Design the rear body section of a hand-launched flying wing, 120 a year, which holds the motor and both wing tubes. With y aft from the nose tip, x sideways and z up from the chord plane, it fills the given skin from y 378 to 576 between side sections bonded on at x ±125; it meets 6 mm pegs at x ±98, z 17 whose spacing scatters by up to 0.6 mm, a 10 mm tube at y 385, z 5, a 6 mm tube at y 470, z −1, a motor plate on the rear face with M3 screws at x ±24, z ±11, a hatch that ends at y 512, and an equipment plate at z −18 with screws at x ±28, y 386 and x ±12, y 470. The servos' leads come in from the side sections through 14 mm holes at y 440, z 0. The motor pushes forward with up to 15 N on a full pack and needs air and leads through the rear face, and each wing lifts with 27 N at x ±355.

Both wing tubes run through this one piece, so their heights, which over the 85 mm between them set the wings' incidence, don't depend on a glued seam. Sintered PA12 forms the sleeves together with the skin.

The bores are 10.4 and 6.4 mm with 1 mm walls. The sleeves start 48 and 46 mm from the centre line and leave the bay open between them. A 1 mm frame carries the rear sleeves.

The rear wall is 3 mm thick, with 8 mm bosses for the M3 inserts. Its opening, 33 × 30 mm with an 11 mm high slot across it, passes air and leads.

Two round peg seats would jam with 0.6 mm of scatter. One seat is therefore round, 6.4 mm, and locates; the other is drawn out 0.5 mm each way and only stops rotation. Posts of 7 mm take the equipment plate's tapping screws.

CAD program (CadQuery, mm):

```python
"""Body tail."""

import math
from functools import cache
import cadquery as cq

WALL, RIB, FACE = 0.8, 1.0, 1.2  # skin, inner ribs, bonded end walls
BOND_LAND = 6.5  # left between skin and lightening slots in the stubs' bonded walls
FIT, LEAD_IN = 0.4, 0.5  # play of sintered fits, which scatter by 0.3; chamfer at their mouths
JOINT_X, JOINT_Y = 198, 269  # leading edge at the wing joint
TIP_X = 500
SWEEP = 27.5
ROOT_CHORD, TIP_CHORD = 305, 235
ROOT_TWIST, TIP_TWIST = -7, 3  # height of the trailing edge: 2 degrees of washout
EDGE = 0.5  # half thickness of the trailing edge
STATIONS = (0.1, 0.3, 0.55, 0.8)  # shares of the chord at which heights are given
S5020_ABOVE, S5020_BELOW = (5.2, 6.7, 4.6, 1.5), (1.7, 1.7, 1.8, 1.5)  # per cent of the chord
BODY_ROWS = [
    (0, -2, 590, 0, 21, (39, 58, 52, 32), (32, 49, 44, 27)),
    (25, 4, 590, 0, 20, (36, 55, 51, 32), (30, 46, 42, 26)),
    (48, 18, 574, -1, 5, (32, 50, 47, 29), (27, 39, 36, 22)),
    (66, 48, 557, -2, EDGE, (28, 44, 42, 25), (23, 31, 29, 18)),
    (77, 97, 550, -4, EDGE, (25, 38, 37, 22), (20, 24, 23, 15)),
    (92, 147, 548, -5, EDGE, (22, 33, 31, 18), (16, 18, 18, 12)),
    (114, 187, 550, -7, EDGE, (19, 28, 25, 14), (12, 13, 13, 10)),
    (138, 217, 555, -8, EDGE, (17, 24, 20, 10), (9, 9, 9, 7)),
    (160, 242, 562, -8, EDGE, (16, 22, 17, 7), (7, 7, 7, 6)),
]
TAIL_Y = 576
TAIL_WALL = 3
REAR_SPLIT, STUB_X = 378, 125  # bonded seams; both spars lie in the tail section
PLATE_Z = -18
MAIN_SPAR = (385, 5, 10, 48)  # y, z, outside, half the open bay between its sleeves
REAR_SPAR = (470, -1, 6, 46)
BAY_Z = -20
BAY_FENCE = 9
FRAMES = {
    REAR_SPLIT: (46, BAY_Z + BAY_FENCE, 36, [(68, 21, 14, 6), (72, -12, 16, 7), (106, -8, 12, 4)]),
    REAR_SPAR[0]: (46, PLATE_Z, 18, [(64, 12, 11, 4), (68, -11, 15, 3)]),
}
SECTION_PEGS = (98, 17)  # x, z
SECTION_PEG, PEG_LENGTH = 6, 5
PEG_SLOT, SEAT_WALL = 0.5, 1.5  # one seat of each pair is drawn out so far each way, as the pegs' distance scatters by up to 0.6; its boss beyond the peg
KEEL, KEEL_DEPTH = 1.4, 5  # rib along the belly
SOLE, SOLE_WIDTH, SOLE_Y = 1.5, 32, (190, 420)  # thicker skin where the belly slides
DUCT_Y = 440
DUCT_Z = 0
DUCT = 12
REAR_HATCH = ((42, 332), (38, 512))  # half width and y at each end
HATCH, LEDGE, LEDGE_THICK = 1.2, 3.5, 1.5
TONGUE = cq.Location((0, REAR_HATCH[1][1], 26.8), (-7, 0, 0))  # on the skin
BOLT_Z = (-10, -3.5)
BOLT_PLAY = 0.3
FIREWALL_SCREWS = (48, 22)
FIREWALL_WINDOW = (24, 11, 11, 2.5)
MOTOR_CIRCLE = 19
PLATE_SCREWS = ((28, 386), (12, REAR_SPAR[0]))


def wing_row(x):
    f = (x - JOINT_X) / (TIP_X - JOINT_X)
    front = JOINT_Y + (x - JOINT_X) * math.tan(math.radians(SWEEP))
    chord = ROOT_CHORD + (TIP_CHORD - ROOT_CHORD) * f
    twist = ROOT_TWIST + (TIP_TWIST - ROOT_TWIST) * f
    return (x, 0, front, front + chord, twist, EDGE, *(h * chord / 100 for h in S5020_ABOVE + S5020_BELOW))


def body_net():
    half = [(x, 0, *edges, *above, *below) for x, *edges, above, below in BODY_ROWS] + [wing_row(x) for x in range(178, 227, 16)]
    return [(-row[0], *row[1:]) for row in half[:0:-1]] + half


NET = body_net()


@cache
def row_at(t):
    """The section at t, 0 to 1, on the cubic B-spline of the control rows."""
    k = min(max(int(t * (len(NET) - 3)), 0), len(NET) - 4)
    u = t * (len(NET) - 3) - k
    weights = ((1 - u) ** 3, 3 * u**3 - 6 * u**2 + 4, 3 * u * (1 + u - u**2) + 1, u**3)
    return [sum(w * v for w, v in zip(weights, column)) / 6 for column in zip(*NET[k:k + 4])]


def crossing(function, low, high):
    """Where a rising function passes zero."""
    for _ in range(30):
        middle = (low + high) / 2
        low, high = (low, middle) if function(middle) > 0 else (middle, high)
    return low


def station(x):
    return crossing(lambda t: row_at(t)[0] - x, 0, 1)


@cache
def span_way(t):
    a, b = row_at(t - 1e-5), row_at(t + 1e-5)
    return cq.Vector(b[0] - a[0], 0, b[1] - a[1]).normalized()


def skin_point(t, q):
    """q runs round the section: -1 under the trailing edge, 0 at the leading edge, 1 on top of the trailing edge."""
    x, z, front, rear, twist, edge, *heights = row_at(t)
    s = q * q
    height = twist * s + edge * q * s
    for at, above, below in zip(STATIONS, heights[:4], heights[4:]):
        weight = math.prod((s - other) / (at - other) for other in STATIONS if other != at) * (1 - s) / (1 - at)
        height += weight * ((above - below) / 2 * s / at + ((above + below) / 2 - edge * at**1.5) * q / math.sqrt(at))
    way = span_way(t)
    return cq.Vector(x - way.z * height, front + (rear - front) * s, z + way.x * height)


def section(t, depth=0):
    """The outline at t, or the one that lies depth inside the skin and ends where the two walls come together."""
    end = crossing(lambda q: 2 * depth + 1 - (skin_point(t, q) - skin_point(t, -q)).Length, 0.6, 0.99) if depth else 1
    marks = (0.02, 0.045, 0.08, 0.13, 0.2, 0.29, 0.39, 0.5, 0.61, 0.72, 0.82, 0.9, 0.95, 0.98, 1)
    marks = [-m for m in marks[::-1]] + [0, *marks]
    points, way = [], span_way(t)
    for q in (m * end for m in marks):
        point = skin_point(t, q)
        if depth:
            along = skin_point(t + 1e-4, q) - skin_point(t - 1e-4, q)
            inward = (skin_point(t, q + 1e-4) - point).cross(along).normalized() * depth
            point = point + inward - along * (inward.dot(way) / along.dot(way))
        points.append(point)
    return cq.Wire.assembleEdges([cq.Edge.makeSpline(points, parameters=marks), cq.Edge.makeLine(points[-1], points[0])])


@cache
def skin(depth=0):
    """The solid inside the outer surface, or inside a wall of that depth."""
    count = 66
    return cq.Workplane(obj=cq.Solid.makeLoft([section(k / count, depth) for k in range(count + 1)]))


def pairs(points):
    return [(side * x, *rest) for side in (1, -1) for x, *rest in points]


def corners(width, length):
    return pairs([(width / 2, -length / 2), (width / 2, length / 2)])


FORE = (0, -1, 0)
AFT = (0, 1, 0)
OUT = (1, 0, 0)
DOWN = (0, 0, -1)
FAR = 100  # beyond the skin


def block(xs, ys, zs=(-FAR, FAR)):
    size = [b - a for a, b in (xs, ys, zs)]
    return cq.Workplane("XY", origin=(xs[0], ys[0], zs[0])).box(*size, centered=False)


def rod(start, way, length, d):
    return cq.Workplane(cq.Plane(start, normal=way)).circle(d / 2).extrude(length)


def bore(start, way, length, d):
    """A hole with a lead-in at its mouth."""
    mouth = cq.Vector(start) - cq.Vector(way) * 0.1
    lead_in = cq.Solid.makeCone(d / 2 + LEAD_IN + 0.1, d / 2 - 0.1, LEAD_IN + 0.2, mouth, cq.Vector(way))
    return rod(start, way, length, d).union(lead_in)


def oblong(start, way, length, d, taper=0):
    """A rod that is drawn out to both sides."""
    return cq.Workplane(cq.Plane(start, OUT, way)).slot2D(2 * PEG_SLOT + d, d).extrude(length, taper=taper)


def peg_seats(places, way, length, peg_d):
    """For a pair of pegs: the first seat is round and locates; the second, a slot in line with it, only keeps the piece from turning. Both have a lead-in."""
    (first, second), d = places, peg_d + FIT
    mouth = cq.Vector(second) - cq.Vector(way) * 0.1
    return (
        bore(first, way, length, d)
        .union(oblong(second, way, length, d))
        .union(oblong(mouth, way, LEAD_IN + 0.2, d + 2 * (LEAD_IN + 0.1), taper=45))
    )


def seat_bosses(places, way, peg_d):
    (first, second), d = places, peg_d + 2 * SEAT_WALL
    return rod(first, way, PEG_LENGTH, d).union(oblong(second, way, PEG_LENGTH, d))


def frame(y, start, thick):
    """A frame across the body, with the bay and its lightening holes."""
    half, floor, roof, holes = FRAMES[y]
    bay = (
        cq.Workplane("XZ", origin=(0, start, (floor + roof) / 2))
        .rect(2 * half, roof - floor)
        .extrude(-thick)
        .edges("|Y")
        .fillet(2)
    )
    web = cq.Workplane("XZ", origin=(0, start, 0)).rect(2 * JOINT_X, 2 * FAR)
    for x, z, wide, high in pairs(holes):
        web = web.moveTo(x, z).ellipse(wide, high)
    return web.extrude(-thick).cut(bay)


def stub_wall(x):
    """One of the two walls on which a stub is bonded to the body, with its lightening slot."""
    t = station(x)
    front, rear = row_at(t)[2:4]
    middle, length = 0.83, 0.03  # of the slot, as shares of the chord
    ends = []
    for share in (middle - length / 2, middle + length / 2):
        top, bottom = (skin_point(t, side * math.sqrt(share)) for side in (1, -1))
        ends.append((top.y, (top.z + bottom.z) / 2, (top.z - bottom.z) / 2 - BOND_LAND))
    (y1, z1, r1), (y2, z2, r2) = ends
    along = math.atan2(z2 - z1, y2 - y1)
    tangent = math.acos((r1 - r2) / math.hypot(y2 - y1, z2 - z1))

    def on_end(end, angle):
        y, z, r = end
        return (y + r * math.cos(angle), z + r * math.sin(angle))

    return (
        cq.Workplane("YZ", origin=(x, 0, 0))
        .moveTo((front + rear) / 2, 0)
        .rect(rear - front + 20, 2 * FAR)
        .moveTo(*on_end(ends[0], along + tangent))
        .threePointArc(on_end(ends[0], along + math.pi), on_end(ends[0], along - tangent))
        .lineTo(*on_end(ends[1], along - tangent))
        .threePointArc(on_end(ends[1], along), on_end(ends[1], along + tangent))
        .close()
        .extrude(FACE + 0.5)
    )


def hollowed(structure, xs, ys):
    """The skin between limits in x and y, hollow but for the structure inside it."""
    room = skin(WALL).intersect(block(*((a - 0.3, b + 0.3) for a, b in (xs, ys))))
    return skin().intersect(block(xs, ys)).cut(room.cut(structure))


def hatch_prism(grow):
    return (
        cq.Workplane("XY", origin=(0, 0, 10))
        .polyline([*REAR_HATCH, *pairs(REAR_HATCH)[:1:-1]])
        .close()
        .offset2D(-8)
        .offset2D(8 + grow)  # rounds the corners
        .extrude(FAR)
    )


def lowered(depth):
    return skin().translate((0, 0, -depth))


def hatch_rim():
    """The ledge that the hatch lies on, with the keeper for its tongue."""
    keeper = block((-9, 9), (-6, 3.5), (BOLT_Z[1] + BOLT_PLAY, 2))
    return hatch_prism(2.5).cut(lowered(HATCH + 0.1 + LEDGE_THICK)).union(keeper.val().moved(TONGUE))


def hatch_recess():
    return hatch_prism(FIT).cut(lowered(HATCH + 0.1)).union(hatch_prism(-LEDGE))


def sleeve_d(spar):
    return spar[2] + FIT + 2 * RIB


def belly(width, ys, depth):
    """What lies within that depth above the belly."""
    return block((-width / 2, width / 2), ys, (-FAR, PLATE_Z - 0.5)).cut(lowered(-depth))


seats = [(x, REAR_SPLIT, z) for x, z in pairs([SECTION_PEGS])]

structure = stub_wall(STUB_X - FACE)
for spar in (MAIN_SPAR, REAR_SPAR):
    structure = structure.union(rod((spar[3], *spar[:2]), OUT, STUB_X, sleeve_d(spar)))
structure = (
    structure.mirror("YZ", union=True)
    .union(frame(REAR_SPLIT, REAR_SPLIT - 1, FACE + 1))
    .union(frame(REAR_SPAR[0], REAR_SPAR[0] - RIB / 2, RIB))
    .union(seat_bosses(seats, AFT, SECTION_PEG))
    .union(block((-FAR, FAR), (TAIL_Y - TAIL_WALL, TAIL_Y + 20)))
)
for x, z in corners(*FIREWALL_SCREWS):
    structure = structure.union(rod((x, TAIL_Y, z), FORE, 8, 8))
for x, y in pairs(PLATE_SCREWS):
    structure = structure.union(rod((x, y, PLATE_Z), DOWN, 40, 7))
structure = (
    structure.union(belly(KEEL, (REAR_SPLIT, TAIL_Y), KEEL_DEPTH))
    .union(belly(SOLE_WIDTH, SOLE_Y, SOLE))
    .union(hatch_rim())
)

# room for the motor's screws, leads and cooling air
firewall = cq.Workplane("XZ", origin=(0, TAIL_Y, 0))
motor = firewall.rect(MOTOR_CIRCLE + 14, MOTOR_CIRCLE + 11).extrude(TAIL_WALL + 1).edges("|Y").fillet(4)
window = (
    cq.Workplane("XZ", origin=(0, TAIL_Y, 0))
    .rect(2 * FIREWALL_WINDOW[0] + FIREWALL_WINDOW[1], FIREWALL_WINDOW[2])
    .extrude(TAIL_WALL + 1)
    .edges("|Y")
    .fillet(FIREWALL_WINDOW[3])
)
cuts = peg_seats(seats, AFT, PEG_LENGTH + 1, SECTION_PEG).union(motor.union(window))
for x, z in corners(*FIREWALL_SCREWS):
    cuts = cuts.union(rod((x, TAIL_Y, z), FORE, 6.5, 4))  # M3 heat-set inserts
for x, y in pairs(PLATE_SCREWS):
    cuts = cuts.union(rod((x, y, PLATE_Z), DOWN, 7.7, 2.3))  # for 2.9 tapping screws
for side in (1, -1):
    cuts = cuts.union(rod((side * STUB_X, DUCT_Y, DUCT_Z), (-side, 0, 0), 3, DUCT + 2))
    for spar in (MAIN_SPAR, REAR_SPAR):
        cuts = cuts.union(bore((side * spar[3], *spar[:2]), (side, 0, 0), STUB_X, spar[2] + FIT))

result = hollowed(structure, (-STUB_X, STUB_X), (REAR_SPLIT, TAIL_Y)).cut(cuts).cut(hatch_recess())
```
